Two pillars hold the top of a motor cover's end plate at its distance from an iron housing. Cables are tied to one of them on the way. With two in each machine, 100 are needed a year.

Lengths are from the housing's end face.
- Housing: an M8 thread, 15 mm deep. The gasket on this face leaves a 16.5 mm hole, in which the pillar must seat on the iron.
- End plate: its inner face is at 192 mm; an M5 screw comes through it from outside.
- Cover: a rolled hood of 167 mm inside radius. The pillar runs parallel to its axis, 158 mm from it.
- Cable tie: it goes round the pillar 75 mm from the housing, between pillar and hood.
- Load: the screw's pull and a share of the 1.9 kg cover, whose end plate is also screwed down at its foot.
- The air inside is damp.

The pillar is made from 14 mm hexagon bar, so a spanner holds it and no flats are milled. Its corners measure 16.2 mm and just pass the gasket's 16.5 mm hole, which lets the shoulder seat on iron instead of rubber. The length of 192 mm then holds the end plate in its place.

One end is an M8 stud, 12 mm long, with a relief at the shoulder so that it screws fully home. The other has an M5 thread 12 mm deep.

The hood is only 167 - 158 = 9 mm from the pillar's axis. A corner of the hexagon may come to rest toward it, and would leave 0.9 mm, too tight for a cable tie. So the bar is turned down to 12 mm from 60 to 90 mm, which leaves 3 mm whichever way the hexagon stops. The neck's shoulders also keep the tie from sliding along.

303 stainless turns easily and needs no coating in damp air.

CAD program (FreeCAD, mm):

```python
"""Long pillar."""

from math import cos, pi, radians, sin, tan

import FreeCAD as App
import Part
from FreeCAD import Vector

DRILL_POINT = 118
BASE_X = 668
PILLAR_FLATS = 14
PILLAR_THREAD = 8
PILLAR_STUD = 12
NECK_AT, NECK_D, NECK_W = 75, 12, 30  # lets a cable tie pass between a long pillar and the hood
CASE_X = 860
PITCH = {3: 0.5, 4: 0.7, 5: 0.8, 6: 1, 8: 1.25, 10: 1.5, 12: 1.75, 16: 2, 24: 3}
UP = Vector(0, 0, 1)


def turned(*points):
    """A profile of (radius, z), revolved about z."""
    corners = [Vector(r, 0, z) for r, z in points]
    profile = Part.Face(Part.makePolygon(corners + corners[:1]))
    return profile.revolve(Vector(0, 0, 0), UP, 360)


def ring(bore, outside, z0, z1):
    base = Vector(0, 0, z0)
    return Part.makeCylinder(outside / 2, z1 - z0, base).cut(Part.makeCylinder(bore / 2, z1 - z0, base))


def tap(place, size, depth, pitch=None):
    """A blind thread; the core hole goes two pitches further and ends in the drill's point."""
    pitch = pitch or PITCH[size]
    core, floor = round(size - pitch, 1) / 2, -depth - 2 * pitch
    hole = turned((0, 0), (size / 2, 0), (size / 2, -depth), (core, -depth - pitch / 2), (core, floor), (0, floor - core / tan(radians(DRILL_POINT / 2))))
    return hole.translated(place)


def hexagon(flats, z0, z1):
    radius = flats / 2 / cos(pi / 6)
    corners = [Vector(radius * cos(i * pi / 3), radius * sin(i * pi / 3), z0) for i in range(6)]
    return Part.Face(Part.makePolygon(corners + corners[:1])).extrude(UP * (z1 - z0))


def pillar(length):
    stud, root = PILLAR_THREAD / 2, PILLAR_THREAD / 2 - 0.8
    post = hexagon(PILLAR_FLATS, 0, length)
    post = post.fuse(turned((0, -PILLAR_STUD), (stud - 0.8, -PILLAR_STUD), (stud, -PILLAR_STUD + 0.8), (stud, -3.5), (root, -2.7), (root, 0), (0, 0))).removeSplitter()
    return post.cut(tap(Vector(0, 0, length), 5, 12))


post = pillar(CASE_X - BASE_X)
post = post.cut(ring(NECK_D, 2 * PILLAR_FLATS, NECK_AT - NECK_W / 2, NECK_AT + NECK_W / 2))

result = post
Part.show(result)
```
